Inside a glue valve, a hardened 3.96 mm needle slides 4 mm up and down and must stay central just above its seat, while thick silicone at up to 6 bar flows down past whatever guides it. The guide sits in an 8.00 mm bore in an aluminium body, against a shoulder where the bore narrows to 7.8 mm; it goes in from below, and the glue pushes it away from that shoulder. The needle keeps its full diameter down to 8.4 mm below the shoulder, the valve's narrowest bore downstream is 2 mm, and we need 400 a year.

Brass runs well against a hard needle and cuts quickly, so the guide is turned from C360 bar. Its three flats are milled while it is still held by a stub.

- **Fit in the body.** The outside is 8.04 mm, a 0.04 mm press. It has to resist at most about 0.6 MPa x 28 mm² = 17 N of glue pressure. A 0.4 mm chamfer on the upper edge leads it into the bore.
- **Fit on the needle.** The 4 mm bore leaves 0.04 mm of play. The press in the body squeezes the bore, by up to its own 0.04 mm, and could make it grip the needle; so a 4 mm reamer must go through the bore once the guide is pressed in. The guide is 8 mm long, so the needle's full diameter fills it at both ends of the stroke.
- **Way for the glue.** Three flats, 3.1 mm from the axis, open 3 x 3.1 = 9.3 mm² beside the guide. That is three times the area of the 2 mm bore below. They leave 1.1 mm of wall at the thinnest place, and three lands that centre the guide.

CAD program (build123d, mm):

```python
"""Needle guide. z runs up from its lower end; the body's shoulder is at z = 8."""

from build123d import *

CUT = Mode.SUBTRACT
UP = (0, 0, 1)
RIGHT = (1, 0, 0)
BACK = (0, 1, 0)
NEEDLE_BORE = 4
GUIDE_D = 8.04
GUIDE_L = 8
GUIDE_FLAT = 3.1


def facing(at, way):
    """A place whose z points along way."""
    return Location(Plane(at, BACK if abs(tuple(way)[0]) > 0.9 else RIGHT, way))


def rod(points, way, d, length, mode=Mode.ADD):
    with Locations(*[facing(p, way) for p in points]):
        Cylinder(d / 2, length, align=(Align.CENTER, Align.CENTER, Align.MIN), mode=mode)


def disc(d, z0, z1, mode=Mode.ADD):
    rod([(0, 0, z0)], UP, d, z1 - z0, mode)


with BuildPart() as guide:
    disc(GUIDE_D, 0, GUIDE_L)
    chamfer(guide.edges().sort_by(Axis.Z)[-1], 0.4)
    disc(NEEDLE_BORE, 0, GUIDE_L, CUT)
    with PolarLocations(GUIDE_FLAT, 3):
        Box(GUIDE_D, GUIDE_D, GUIDE_L, align=(Align.MIN, Align.CENTER, Align.MIN), mode=CUT)

result = guide.part
```
